This gear spins freely on a small servo's 1.2 mm output shaft, which itself turns slowly, and passes torque from one neighbour to another on a single parallel axis 4.3 mm away. With z 0 at the 2.6 mm boss it stands on, a 9-tooth pinion (module 0.25, shift 0.35) drives it at 2.78 to 1 up to z 1.1, and it drives a 20-tooth wheel (module 0.3, shift -0.09) at 2.5 to 1 between z 1.2 and 2.95; the output gear's underside is at z 3.15 and the case leaves a 6.82 mm round room. Teeth are 20 degree and greased, torque is 11.5 mN m at stall either way, and 300,000 are wanted a year for use at -15 to 60 °C.

The steps ask for a 25-tooth wheel and an 8-tooth pinion. The wheel comes out 6.6 mm across and clears the case by 0.1 mm. Its face is 1.0 mm, which leaves 0.2 mm under the wheel it drives.

The pinion is the tight spot. Its root circle is 1.92 mm and the bore 1.23, so only 0.35 mm of wall is left. That is thinner than our acetal moulding allows, so acetal is out.

At stall the pinion's teeth carry the full 11.5 mN m at a working radius of 1.23 mm, which is 9.4 N over 1.75 mm. With a form factor of about 0.41 that is 44 MPa. Moist nylon yields near 45 at room temperature, a bare margin, and near 30 at 60 °C, where a nylon gear would be overloaded by nearly half and a stall would bend its teeth for good. The gear is therefore unfilled PEEK, which still yields near 80 at 60 °C, 1.8 times the stress. It is an easy-flow grade, for the thin wall, and needs a mould at about 180 °C. The model below gives the finished sizes, and the cavity is cut larger by PEEK's shrinkage. A trial shot has still to show that the 0.35 mm wall fills. A profile shift of 0.45 thickens the tooth feet.

The piece ends in a small thrust land at z 3.1, 0.05 mm below the output gear, so only the land can rub and not the teeth. Three gates lie sunk in the wheel's underside, outside the boss.

The part in CadQuery (millimetres):

```python
"""Third gear, moulded in unfilled PEEK; the sizes are those of the finished piece, without shrinkage."""

import math
import cadquery as cq

FINE_LEAD_IN = 0.15  # the fine one where a wall or bearing is too small for more
END_PLAY = 0.1  # of each gear stack, pin and trapped part, so that the seams always close
DECK_Z = 11.6  # top of the gear deck
PRESSURE_ANGLE, BACKLASH = 20, 0.02
DEDENDUM, ROOT_ROUND = 1.25, 0.35  # in modules, with a full round root
WHEEL_GAP, NOSE_H = 0.2, 0.1  # between wheels that overlap, and the thrust land on the pinions of the second to fourth gears
FACES = (0.55, 1.0, 1.75, 2.95)  # of the second, third, fourth and output wheel: they grow with the torque
LEVELS = [DECK_Z + FINE_LEAD_IN + sum(FACES[:k]) + k * WHEEL_GAP for k in range(len(FACES))]
THIRD = (LEVELS[1], (0.25, 25, -0.14, 0.85), FACES[1], (0.3, 8, 0.45, 0.92))  # z, wheel, face, pinion; teeth: module, count, shift, addendum
OUTPUT_Z = LEVELS[3]
GATES, GATE_WELL_D, GATE_WELL_H, GATE_RING = 3, 0.9, 0.25, 0.7  # wells that sink the gate marks, on a ring of 0.7 of the root circle
RUN_PLAY = 0.03
SHAFT_D = 1.2
THRUST_PLAY = END_PLAY / 2


def polar(radius, angle):
    return radius * math.cos(math.radians(angle)), radius * math.sin(math.radians(angle))


def root_radius(teeth):
    module, count, shift, _ = teeth
    return module * (count / 2 - DEDENDUM + shift)


def tip_radius(teeth):
    module, count, shift, addendum = teeth
    return module * (count / 2 + addendum + shift)


def gate_radius(wheel):
    return GATE_RING * root_radius(wheel)


def gear_outline(teeth, first_tooth):
    """Involute spur teeth with profile shift; one tooth points along first_tooth (degrees)."""
    module, count, shift, _ = teeth
    pressure = math.radians(PRESSURE_ANGLE)
    pitch = module * count / 2
    base, root = pitch * math.cos(pressure), root_radius(teeth)
    foot = max(root + module * ROOT_ROUND, base)
    thickness = module * (math.pi / 2 + 2 * shift * math.tan(pressure)) - BACKLASH / 2

    def half(radius):
        roll = math.acos(base / radius)
        return math.degrees(thickness / (2 * pitch) + math.tan(pressure) - pressure - math.tan(roll) + roll)

    low, high = (math.sqrt(r * r - base * base) for r in (foot, tip_radius(teeth)))
    flank, step = [math.hypot(base, low + (high - low) * k / 4) for k in range(5)], 360 / count
    outline = cq.Workplane("XY").moveTo(*polar(foot, first_tooth - half(foot)))
    for k in range(count):
        middle = first_tooth + k * step
        side, other = ([polar(r, middle + way * half(r)) for r in flank] for way in (1, -1))
        outline = (
            outline.threePointArc(other[1], other[2])
            .threePointArc(other[3], other[4])
            .lineTo(*side[4])
            .threePointArc(side[3], side[2])
            .threePointArc(side[1], side[0])
            .threePointArc(polar(root, middle + step / 2), polar(foot, middle + step - half(foot)))
        )
    return outline.close()


def pinion_teeth(teeth, first_tooth, height):
    """A pinion standing on z = 0, its teeth chamfered at the end that slides into mesh."""
    end = tip_radius(teeth) - FINE_LEAD_IN
    cone = cq.Workplane(obj=cq.Solid.makeCone(end + height, end, height))
    return gear_outline(teeth, first_tooth).extrude(height).intersect(cone)


def gate_wells(wheel):
    """Wells in a wheel's face at z = 0, in which the marks of the gates lie below the running face."""
    well = cq.Solid.makeCone(GATE_WELL_D / 2, GATE_WELL_D / 2 - GATE_WELL_H / 2, GATE_WELL_H)
    return (
        cq.Workplane("XY")
        .polarArray(gate_radius(wheel), 0, 360, GATES)
        .eachpoint(lambda place: well.moved(place), True)
    )


z, wheel, face, pinion = THIRD  # z: the wheel's free face
end = OUTPUT_Z - THRUST_PLAY
axle_d = SHAFT_D
driver_side = 0
driven_side = 0
nose = NOSE_H

height = abs(end - z)
bore_d = axle_d + RUN_PLAY
result = (
    gear_outline(wheel, driver_side + 180 / wheel[1])
    .extrude(face)
    .union(pinion_teeth(pinion, driven_side, height - nose))
    .union(cq.Workplane("XY").circle(root_radius(pinion) - BACKLASH).extrude(height))
    .faces("<Z")
    .workplane(origin=(0, 0, 0))
    .cskHole(bore_d, bore_d + 2 * FINE_LEAD_IN, 90)
    .cut(gate_wells(wheel))
)
```
